- Twelve a year, one per underwater vehicle. It carries the pilot's camera and tilts with it, 60° up and down.
- Datum: the tilt axis, at the vehicle's midplane.
- Two lugs carry it from below. Their tops lie 26 mm above the axis; each has two M6 threads, 107 mm to the side and 19 mm fore and aft of the axis.
- Two camera saddles stand on top. M6 screws pass down through them 61 mm to each side, 57 mm ahead of the axis and 10 mm behind it, into nuts below.
- Fixed uprights on both sides have their inner faces 119 mm from the midplane.
- The lug screws have 12 mm washers.
- Load: a 1.5 kg camera, with 10 g knocks on deck. The picture mustn't wobble.
- Seawater. A light shelf spares the tilt drive.

A flat plate joins both screw patterns, so it is routed from HDPE sheet. HDPE doesn't corrode, and it is lighter than seawater, so it adds no weight for the drive to lift under water.

Stiffness sets the thickness. At 10 g the camera puts about 74 N on each side, 46 mm inboard of the lugs. With 20 mm of sheet over the 132 mm length, the middle sags by about 0.2 mm; 10 mm sheet would sag eight times as much.

The plate is 234 mm wide, which leaves 2 mm to each upright. The lug screws set that width: their washers reach 113 mm from the midplane, just where the 4 mm edge round begins. The front narrows to 180 mm. All eight holes are 6.6 mm, drilled straight through, so the shelf is finished from its two faces.

The part in OpenSCAD (millimetres):

```openscad
// Camera shelf. Bow toward -y. The tilt axis lies at y = TILT_Y, 26 below the shelf's underside at z = 0.

$fn = 96;
eps = 0.01;

SIDES = [1, -1];  // port, starboard
CLEAR = 6.6;  // M6
PLATE = 20;  // polyethylene sheet
EDGE = 4;  // the round on its edges
TILT_Y = -355;
SHELF_HALF = [[90, -447, 10], [117, -400, 20], [117, -315, 8]];  // x, y, corner radius
LUG_X = 107;
LUG_SCREW = 19;
CLAMP_Y = [-412, -345];
CLAMP_SCREW = 61;

// A symmetric outline from its port half.
function mirrored(half) = concat(
    half,
    [for (i = [len(half) - 1 : -1 : 0]) [-half[i][0], half[i][1], half[i][2]]]
);

function xy(p) = [p[0], p[1]];
function unit(v) = v / norm(v);

// Centre of the arc of radius r that rounds corner p between its neighbours.
function arc_centre(before, p, after, r) =
    let (a = unit(before - p), b = unit(after - p))
    p + r * (a + b) / abs(cross(a, b));

// A disc with its top and bottom edges rounded.
module rounded_disc(r) {
    rotate_extrude()
        hull() {
            square([r - EDGE, PLATE]);
            for (z = [EDGE, PLATE - EDGE])
                translate([r - EDGE, z])
                    circle(EDGE);
        }
}

// A convex plate through corners [x, y, radius], rounded on all its edges.
module rounded_plate(points) {
    n = len(points);
    hull()
        for (i = [0 : n - 1])
            translate(arc_centre(
                xy(points[(i + n - 1) % n]),
                xy(points[i]),
                xy(points[(i + 1) % n]),
                points[i][2]
            ))
                rounded_disc(points[i][2]);
}

module drill(spots, d, depth) {
    for (spot = spots)
        translate([spot[0], spot[1], -eps])
            cylinder(d = d, h = depth + 2 * eps);
}

difference() {
    rounded_plate(mirrored(SHELF_HALF));
    drill([for (s = SIDES, y = CLAMP_Y) [s * CLAMP_SCREW, y]], CLEAR, PLATE);
    drill([for (s = SIDES, t = SIDES) [s * LUG_X, TILT_Y + t * LUG_SCREW]], CLEAR, PLATE);
}
```
